- Carries clamping voltage, 400 V DC at very small current, through a ceramic chuck body to a buried foil electrode.
- Datum: the plane where it meets a terminal's flat Ø4.9 foot.
- From that plane the body's hole opens from Ø5 to Ø7 on a 118° cone, then runs on at Ø7. The last 3 mm lie in a second plate with a Ø7.2 hole.
- The electrode's pasted face lies 7.9 mm from the datum.
- During assembly the body lies with the Ø7 end up, and this part has to stay in place unaided.
- Sees 1,500 °C when the plates are bonded, 970 °C when the terminal is brazed, and 500 °C in service. The ceramic grows by about 5×10⁻⁶/K.
- Two per chuck, 400 a year.

Few metals take 1,500 °C and also grow like this ceramic. Molybdenum does both, at about 5×10⁻⁶/K, so the pin neither cracks its hole nor works loose. It is a plain turned part.

The body is Ø6.9, which leaves 0.05 mm all round for the joint. The nose tapers to Ø5 over 0.57 mm, at the same 118° as the hole. The pin therefore rests on its cone by its own weight, and its end face lies level with the terminal's seat.

At 7.9 mm long it ends flush with the electrode's pasted face. A longer pin would hold the foil off its bed, and a shorter one would leave a gap for the paste to bridge. The electrode end has a 0.2 chamfer.

The part in build123d (millimetres):

```python
"""Via."""

from build123d import *

BOND = 0.05  # gap that braze or glaze fills
FILM = 0.05
FINE_EDGE = 0.2
DISC_T = 12.5
CORE_T = 3
SOCKET_D, SOCKET_DEPTH = 12, 4  # the terminal's foot stands 4 deep in the body
FACE_T = 0.5
VIA_HOLE = 7  # wider than the terminal's hole, so that the via stands on a conical shoulder
POINT_SLOPE = 0.6  # of that shoulder: a 118 degree drill's
TERMINAL_HOLE = 5
CORE_Z = FACE_T + BOND
FLOOR_Z = CORE_Z + CORE_T + BOND
PASTE = BOND / 2  # metallising and paste on each side of a foil
ELECTRODE_Z, HEATER_Z = FACE_T + PASTE, FLOOR_Z - PASTE - FILM
SOCKET_Z = DISC_T - SOCKET_DEPTH
VIA_H, HEATER_VIA_H = (SOCKET_Z - (z + FILM + PASTE) for z in (ELECTRODE_Z, HEATER_Z))
STEM_D, FOOT_D, VIA_D = (hole - 2 * BOND for hole in (SOCKET_D, TERMINAL_HOLE, VIA_HOLE))
SHOULDER_H, VIA_NOSE_H = (POINT_SLOPE * (d - TERMINAL_HOLE) / 2 for d in (VIA_HOLE, VIA_D))
UP = (Align.CENTER, Align.CENTER, Align.MIN)
DOWN = (Align.CENTER, Align.CENTER, Align.MAX)
height = VIA_H

with BuildPart() as via:
    with Locations((0, 0, -VIA_NOSE_H)):
        Cylinder(VIA_D / 2, height - VIA_NOSE_H, align=DOWN)
        Cone(VIA_D / 2, TERMINAL_HOLE / 2, VIA_NOSE_H, align=UP)
    chamfer(via.edges().sort_by(Axis.Z)[0], FINE_EDGE)

result = via.part
```
